This is the housing of a dummy gun with motor-driven barrels. Datum: the bore axis, and the tilt axis that crosses above it. The barrel shaft runs in two 4 x 9 x 4 bearings, with outer end faces 4 mm ahead and 22 mm behind; its nut lies behind them. A 46-tooth gear on the shaft meets an 18-tooth gear on a 2 mm pin, which meets an 18-tooth pinion on a 12 x 10 mm gearmotor; all are 0.6 module. The motor has a 4 mm boss and two M1.6 threads 9 mm apart. The cradle holds the body from the front, 12 mm ahead, by screws 17 mm either side and 11 mm up, and lies over it at 19 mm. A shock's screw passes close under the motor's rear end as the gun pans. A gear cover seats 5.3 mm ahead, on four 1.7 mm screws 9 mm from the pinion's axis. The right side takes an optional feed belt and three more 1.7 mm screws. Torque peaks at 0.08 N m. Yearly need: 100.

The gears' centres decide whether this gun runs. The body is sintered in PA12, then the bearing seats, pin hole and motor seat are reamed in one jig. The centres are 0.6 x (46 + 18) / 2 = 19.2 mm from bore to pin and 10.8 mm from pin to pinion. The motor's boss sits in its reamed 4 mm hole, so the fitter has no mesh to adjust.

The bearings press into 8.94 mm seats. Behind the rear one a 14 mm cavity gives access to the nut.

The pinion sits 45° below the pin, which tucks the motor pod beside the barrel housing. The pod's lower rear edge is bevelled, 4 mm deep over 7 mm, to pass the shock's screw.

A 7 mm web ties the housing to the gear case and to two bosses for the cradle's screws. A pad on top bears under the cradle, so the gun's tail can't rise; the two screws' clamp on their bosses keeps it from dropping. A dummy feed port stands on the right side.

The model, in CadQuery:

```python
"""Gun body."""

import math
import cadquery as cq

PILOT = {1.7: 1.3, 2.2: 1.7, 2.9: 2.3}  # for screws that form their thread in nylon


def polar(length, angle, origin=(0, 0)):
    return origin[0] + length * math.cos(math.radians(angle)), origin[1] + length * math.sin(math.radians(angle))


CRADLE_Z = 19
CRADLE_FRONT = -12
CRADLE_SCREW = (17, 11)
MODULE = 0.6
RING_TEETH = 46
PINION_TEETH = 18
IDLER_GEAR = (MODULE * (RING_TEETH + PINION_TEETH) / 2, 0)
PINION_ANGLE = -45
PINION = polar(MODULE * PINION_TEETH, PINION_ANGLE, IDLER_GEAR)
GUN_FACE = -4
GUN_REAR = 44
GUN_BEARINGS = (-4, 18)
GEAR_FLOOR = -5.3
SPIN_MOTOR_Y = -2.2
GUN_SEAT, GUN_PIN = 8.94, 1.95  # reamed in the nylon for the bearings and the idle gear's pin
SPIN_BOSS, SPIN_SCREW_SINK = 4, 1.7  # the barrel motor's boss sits in a hole reamed with the idle pin's, which sets the mesh
SPIN_POD_D, SPIN_POD_L = 18, 27
SPIN_POD_BEVEL, SPIN_POD_BEVEL_ANGLE = (4, 7), 60  # under the motor pod's rear end, where it swings over the main shock's top screw: depth and length
COVER_SCREWS = [polar(9, angle, PINION) for angle in (75, 35, -10, -165)]
FEED_PAD, FEED_PORT, FEED_SCREWS = (16, 8.5, 18.5, 6), (14, 21, 41, 8), [(16, 11.5), (16, 15.5), (14, 24)]  # on the gun's right: height from the bore, from, to, width


def turned(profile, origin):
    """A piece turned about an axis along y, from its (radius, y) profile."""
    return cq.Workplane("XY", origin=origin).polyline(profile).close().revolve(360, (0, 0, 0), (0, 1, 0))


def on_front(y):
    """Sketches here take (x, z) and grow forward."""
    return cq.Workplane("XZ", origin=(0, y, 0))


def gear_case():
    return (
        on_front(GEAR_FLOOR + 6)
        .moveTo(*PINION).circle(10).extrude(6)
        .moveTo(*IDLER_GEAR).circle(7.8).extrude(6)
        .pushPoints(COVER_SCREWS).circle(2.3).extrude(6)
        .cut(on_front(GEAR_FLOOR + 7).circle(MODULE * (RING_TEETH + 2) / 2 + 0.6).extrude(8))
    )


def spin_motor_screws():
    return [(PINION[0] + s * 4.5, PINION[1]) for s in (1, -1)]


x, z = CRADLE_SCREW
length = GUN_REAR - GUN_FACE
body = turned(
    [(0, 0), (12.4, 0), (13, 0.6), (13, 17), (10, 19), (10, 29.9), (9.9, 30), (9.5, 30), (9.5, length - 0.6), (8.9, length), (0, length)],
    (0, GUN_FACE, 0),
)

# web to the cradle's bosses and the gear case
body = body.union(
    on_front(GUN_FACE + 7)
    .polyline([(-x, z - 2), (-8, -4), (20, -8), (24, 2), (x, z + 2), (-x, z + 2)])
    .close()
    .extrude(7)
)
body = body.union(gear_case())

bosses = on_front(CRADLE_FRONT).pushPoints([(x, z), (-x, z)])
body = body.union(bosses.circle(2.6).extrude(-15))
body = body.cut(bosses.circle(PILOT[2.2] / 2).extrude(-7))

# bears under the cradle
body = body.union(
    cq.Workplane("XY", origin=(0, 10, 10)).box(8, 5, CRADLE_Z - 10, centered=(True, True, False))
)

for high, start, end, wide in (FEED_PAD, FEED_PORT):
    body = body.union(
        cq.Workplane("YZ", origin=(-high, (start + end) / 2, 0))
        .rect(end - start, wide)
        .extrude(high - 8)
        .edges("|X")
        .fillet(1.5)
    )

# the mouth for the optional feed belt
body = body.cut(
    cq.Workplane("XY", origin=(-FEED_PORT[0], FEED_PORT[2] - 7.5, 0)).box(4, 12, FEED_PORT[3] - 3)
)
for high, y in FEED_SCREWS:
    body = body.cut(cq.Workplane("YZ", origin=(-high, y, 0)).circle(PILOT[1.7] / 2).extrude(7.5))

# motor pod
pod_r = SPIN_POD_D / 2
body = body.union(
    turned(
        [(0, 0), (9.15, 0), (9.75, 0.6), (9.75, 7.8), (9.55, 8), (pod_r, 8), (pod_r, SPIN_POD_L - 0.6), (pod_r - 0.6, SPIN_POD_L), (0, SPIN_POD_L)],
        (PINION[0], 0, PINION[1]),
    )
)
deep, long = SPIN_POD_BEVEL
tilt = math.radians(SPIN_POD_BEVEL_ANGLE)
bevel_plane = cq.Plane(
    origin=(PINION[0], SPIN_POD_L, PINION[1]),
    xDir=(math.cos(tilt), 0, -math.sin(tilt)),
    normal=(math.sin(tilt), 0, math.cos(tilt)),
)
body = body.cut(
    cq.Workplane(bevel_plane)
    .polyline([(pod_r - deep, 0), (pod_r + deep, -2 * long), (pod_r + deep, 0)])
    .close()
    .extrude(pod_r, both=True)
)

# takes an N20 gearmotor
body = body.cut(
    cq.Workplane("XY", origin=(PINION[0], SPIN_MOTOR_Y, PINION[1])).box(12.4, 30, 10.4, centered=(True, False, True))
)

# bore and bearing seats
body = body.cut(on_front(GUN_FACE).circle(3.6).extrude(-GUN_REAR))
for y in GUN_BEARINGS:
    body = body.cut(on_front(y).circle(GUN_SEAT / 2).extrude(-4))
body = body.cut(on_front(GUN_BEARINGS[1] + 4).circle(7).extrude(-GUN_REAR))

# for the motor screws' heads
body = body.cut(
    on_front(GEAR_FLOOR)
    .moveTo(*PINION)
    .slot2D(math.dist(*spin_motor_screws()) + 3.5, 3.5)
    .extrude(-SPIN_SCREW_SINK)
)
for places, d, deep in (([PINION], SPIN_BOSS, 4), (spin_motor_screws(), 2, 4), (COVER_SCREWS, PILOT[1.7], 5), ([IDLER_GEAR], GUN_PIN, 6)):
    body = body.cut(on_front(GEAR_FLOOR).pushPoints(places).circle(d / 2).extrude(-deep))

result = body
```
